Spare weight plates hang on both sides of a belt squat machine's post. This part carries them.

From the post's mid-plane, measured outward on each side:
- The post is a tube 50.8 mm wide with 3 mm walls, and 76.2 mm deep fore and aft. The part's axis crosses it level, 41 mm below the post's open top.
- A welded stop flange with a 38.3 mm bore starts at 84 mm.
- A rubber buffer ring lies from 89 to 115 mm, between the flange and the plates. Its 37 mm bore grips the part up to 107 mm, and a socket in its last 8 mm grips the sleeve's end.
- A plastic sleeve with a 38.8 mm bore carries the plates from 115 to 370 mm, where the part should end. An M4 screw, tight on the part's underside 25 mm from the tip, keys the sleeve.
- A finned plug closes each end.

Each side holds 100 kg, and one side may be full while the other is empty. Indoor air, sweat. 1,000 a year.

One bar runs right through the post and makes both horns. Each of the post's side walls then holds it, whereas two separate bars would each hang from a weld on a single 3 mm wall.

It is S355 tube, 38.1 mm across, which leaves the sleeve 0.7 mm to slide over the coat. The length is 740 mm, sawn square.

The plates' middle lies 217 mm outside the post's face. So 981 N x 217 mm = 213 N·m, and with a 5 mm wall (3,820 mm³) the stress is 56 MPa, against 355.

The wall also has to hold a thread: 5 mm gives the M4 screws about seven turns. Their holes are drilled in the lower wall only, 25 mm from each tip, where the bar hardly bends. They are masked when the bar is coated.

The model, in FreeCAD:

```python
"""Storage bar, standing on one tip at z = 0. The post's mid-plane is at z = 370, and +x is the bar's underside."""

import FreeCAD as App
import Part
from FreeCAD import Vector

BAR_D = 38.1
BAR_WALL = 5
THIN = 5
STORAGE_Y = 84
SHORT_SLEEVE = 255
SLEEVE_SCREW_D = 4
SLEEVE_SCREW_AT = 25
BUFFER_T = 26
SLEEVE_AT = THIN + BUFFER_T


def ring(outside, bore, length):
    """A round tube or washer standing on z = 0."""
    return Part.makeCylinder(outside / 2, length).cut(Part.makeCylinder(bore / 2, length))


STORAGE_BAR_L = 2 * (STORAGE_Y + SLEEVE_AT + SHORT_SLEEVE)
STORAGE_BAR_SCREWS = [(0, SLEEVE_SCREW_AT), (0, STORAGE_BAR_L - SLEEVE_SCREW_AT)]

screws = [
    Part.makeCylinder(
        SLEEVE_SCREW_D / 2,  # M4
        3 * BAR_WALL,
        Vector(BAR_D / 2 - 2 * BAR_WALL, y, z),
        Vector(1, 0, 0),
    )
    for y, z in STORAGE_BAR_SCREWS
]

bar = ring(BAR_D, BAR_D - 2 * BAR_WALL, STORAGE_BAR_L).cut(screws)

result = bar
Part.show(result)
```
